- Clamps a link's pivot sleeve to the tail of a gauge's sector, at a distance from the arbor that the calibrator can change.
- Sector tail: 1 mm sheet with a slot 2.7 mm wide and 6 mm long, corner radius 0.5 mm. The pivot must be able to shift 3 mm along it.
- On the rear face stands the sleeve: bore 2.1 mm, height 1.9 mm. An M2 lock nut, 2.2 mm high, follows.
- Only the nut can be reached during adjustment; nothing can hold the front.
- There is 5.5 mm of free depth in front of the tail.
- Side load 2 N at most.
- Dry, inside a closed case; 40,000 needed each year.

A lock nut drags on the thread, so a plain screw would spin with it and nobody could hold the head. A square neck solves that. At 2.5 mm it slides in the 2.7 mm slot, but its 3.5 mm diagonal cannot turn there. It also leaves the 3 mm of travel between the slot's rounded corners.

The neck is 0.8 mm long, less than the 1 mm sheet, so the nut clamps the tail and does not bottom on the neck. The head, 4.5 mm across and 0.8 mm high, overlaps the slot by 0.9 mm each side and stays inside the free depth.

The M2 shank reaches 6 mm from the head. Tail, sleeve and nut take 5.1 mm, so the nut's locking part is fully engaged. Head and square are upset from 304 wire and the thread is rolled.

The model, in CadQuery:

```python
"""Pivot bolt. The square neck slides in its slot and keeps the bolt from turning."""

import cadquery as cq

BOLT_HEAD = (4.5, 0.8)
BOLT_SQUARE = 2.5
BOLT_SQUARE_L = 0.8
BOLT_L = 6
M2 = 2

result = (
    cq.Workplane("XY")
    .circle(BOLT_HEAD[0] / 2)
    .extrude(-BOLT_HEAD[1])
    .union(cq.Workplane("XY").rect(BOLT_SQUARE, BOLT_SQUARE).extrude(BOLT_SQUARE_L))
    .union(cq.Workplane("XY").circle(M2 / 2).extrude(BOLT_L))
)
```
